The left wall of a heated, dark measuring chamber needs a lining that holds heat in and swallows stray light. Air inside reaches 40 °C. The chamber is made 1,000 times a year, with one such lining each.

Take y from the inner face of the chamber's front wall, z from its floor, and depth from the left wall's inner face.

- Front and rear linings occupy y 0 to 5 and y 377 to 382. The floor lining's top is at z 5, and its edge stops 10 mm from the wall.
- The wall is flat from z 4 to z 101, with a bend at either end. The roof lining starts 5 mm from the wall.
- Four 7 mm holes in the wall, at y 168.5 and 285.5 and at z 16 and 93, make room for the power supply's screw heads. These stand 0.4 mm out of the wall's inner face.
- A read head stands close to the wall. Its moving fork fills y 122 to 138 up to z 87.5 and comes within 2.1 mm of the wall. Its fixed post fills y 144.5 to 154.5 up to z 90, 3.4 mm from the wall.

The chamber's hood is lowered over the read head with the lining already in it.

Black foam, 5 mm thick, fills the space up to the roof lining and closes that corner. It is cut flat with a steel-rule die and glued to the wall.

The sheet is 372 x 96 mm, from y 5 to 377 and z 5 to 101, so it butts against the end linings and stays between the bends. The floor lining does not reach under it, so the lowest 5 mm of the wall, about a twentieth of its height, stays bare and loses some heat. The four screw heads press 0.4 mm into the foam, which gives way. Fork and post both reach into the foam's 5 mm, so it needs an opening there. I make this a notch, y 120 to 156.5 and up to z 92, which leaves at least 2 mm around both. It is open at the bottom, because the hood comes down over the read head and a closed window could not pass it.

A strip 9 mm high remains above the notch and keeps the lining in one piece for gluing. Corners are rounded to 2 mm.

The model, in build123d:

```python
"""Side lining, drawn flat: X is y + 28, Y is z + 22 and Z is the depth from the wall."""

from build123d import *

DEPTH = 414
SEAM = 26
SHEET = 2
BEND_R = 2
FOOT_H = 20
FLOOR = FOOT_H + SHEET
FRONT = SEAM + SHEET
BACK = DEPTH - 4
DECK = 127
PORT_X = -26.5
NEST_Y = 150
NEST_W = 86.2
PLATE_W = 85.48
AIR_Y = 8
SEAT = 1
READ_X = PORT_X + (NEST_W - PLATE_W) / 2
READ_Y = NEST_Y + AIR_Y
FORK_T = 16
REBATE = 2.5
CROSS_X = -54
RAIL_H = 10
POST_T = 10
POST_H = 90
LINING = 5
LINING_R = 2
LINED_Y = FRONT + LINING, BACK - LINING
POST_AT = (READ_X + CROSS_X, READ_Y + FORK_T / 2 - REBATE + RAIL_H - SEAT, FLOOR)
UP = (0, 0, 1)
CUT, LOW = Mode.SUBTRACT, (Align.CENTER, Align.CENTER, Align.MIN)


def aim(place, way):
    """A place whose z axis points the given way."""
    return Plane(place, z_dir=way).location


def bore(places, way, d, depth, mode=CUT):
    """Round holes, or pegs, that start at places and run the given way."""
    with Locations(*[aim(p, way) for p in places]):
        Cylinder(d / 2, depth, align=LOW, mode=mode)


def foam(x, y, windows=(), holes=(), thickness=LINING):
    """A sheet between limits, less windows between limits and holes of (x, y, diameter)."""
    with BuildPart() as piece:
        with BuildSketch() as sheet:
            for k, (u, v) in enumerate([(x, y), *windows]):
                with Locations((sum(u) / 2, sum(v) / 2)):
                    Rectangle(u[1] - u[0], v[1] - v[0], mode=CUT if k else Mode.ADD)
            fillet(sheet.vertices(), LINING_R)
        extrude(amount=thickness)
        for u, v, d in holes:
            bore([(u, v, 0)], UP, d, thickness)
    return piece.part


head = (READ_Y - FORK_T / 2 - 2, POST_AT[1] + POST_T + 2), (0, FLOOR + POST_H + 2)

result = foam(LINED_Y, (FLOOR + LINING, DECK - SHEET - BEND_R), [head])
```
